- Stands between the floor plate and an upper rail in a mobile robot's base, and ties the two together.
- Datum: axis of the upright, at its foot.
- Below: a 3 mm steel plate, with an M5 screw on the axis that reaches 13 mm past the plate.
- Above: a rail 20 wide whose underside is 94 up, with an M5 screw on the axis that reaches 11 mm down.
- Load: up to about 500 N along the axis, pull or push, from suspension springs and from someone shoving the robot.
- Room: fixed parts lie 15 mm from the axis fore and aft, and a spring arm swings to within 12.6 mm. On the inboard side a rocker's web lies 13 mm away, and at the foot of the front uprights a rubber stop pad, 3 mm high on the floor plate, reaches to 10.5 mm from the axis.
- Dry, indoor use. 80 a year.

A 20 x 20 slot profile in 6063 matches the rail's width and stays within the room: its faces are 10 from the axis, 2.6 short of the spring arm at the end of its swing and 0.5 short of the stop pad. The pad is soft and both stand still on the floor plate, so a touch at the side does no harm. But the pad is glued on first, and if it sits more than 0.5 too far out, its edge lies under the foot and keeps the bar off its seat. It must then be trimmed clear before the bar goes in. Its core is already a 4.2 mm hole, the tapping size for M5. The whole part is therefore two saw cuts and two threads, with nothing to drill or weld.

The length is 94. The ends are the seats, so they must be cut square.

Both threads are 15 deep, enough for the 13 mm and 11 mm that the screws reach, and the bar can go in either way up. At the shorter grip, 500 N over about half of π × 5 × 11 mm² is 6 N/mm² of shear in the thread. Strength is no issue; a solid bar would only add drilling.

The part in build123d (millimetres):

```python
"""Upright. The origin is on its axis at mid-length, 47 above the foot."""

import math
from build123d import *

SKIRT_Z, SKIRT_H = 30, 120
DECK_Z = SKIRT_Z + SKIRT_H
PROFILE_20 = (20, 6.2, 1.8, 6, 11, 1.5, 4.2, 1.5)
BAR = PROFILE_20[0]
CORE_THREAD = 15
MAST_PLATE = (160, 246, 6)
FRAME_TOP = DECK_Z - MAST_PLATE[2]
UPRIGHT_L = FRAME_TOP - BAR - SKIRT_Z
HANGING = (Align.CENTER, Align.CENTER, Align.MAX)
FLIP = Rot(180, 0, 0)


def slot_profile(size, mouth, lip, depth, inner, web, core, corner):
    face, slant = size / 2, web / math.sqrt(2)
    flank = [(mouth / 2, face), (mouth / 2, face - lip), (inner / 2, face - lip), (inner / 2, inner / 2 + slant), (face - depth - slant, face - depth)]
    with BuildSketch() as profile:
        RectangleRounded(size, size, corner)
        with PolarLocations(0, 4):
            Polygon(*[(-x, y) for x, y in flank], *reversed(flank), align=None, mode=Mode.SUBTRACT)
        Circle(core / 2, mode=Mode.SUBTRACT)
    return profile.sketch


length = UPRIGHT_L

with BuildPart() as bar:
    extrude(slot_profile(*PROFILE_20), amount=length / 2, both=True)
    with Locations(Pos(0, 0, length / 2), FLIP * Pos(0, 0, length / 2)):
        Cylinder(5 / 2, CORE_THREAD, align=HANGING, mode=Mode.SUBTRACT)

result = bar.part
```
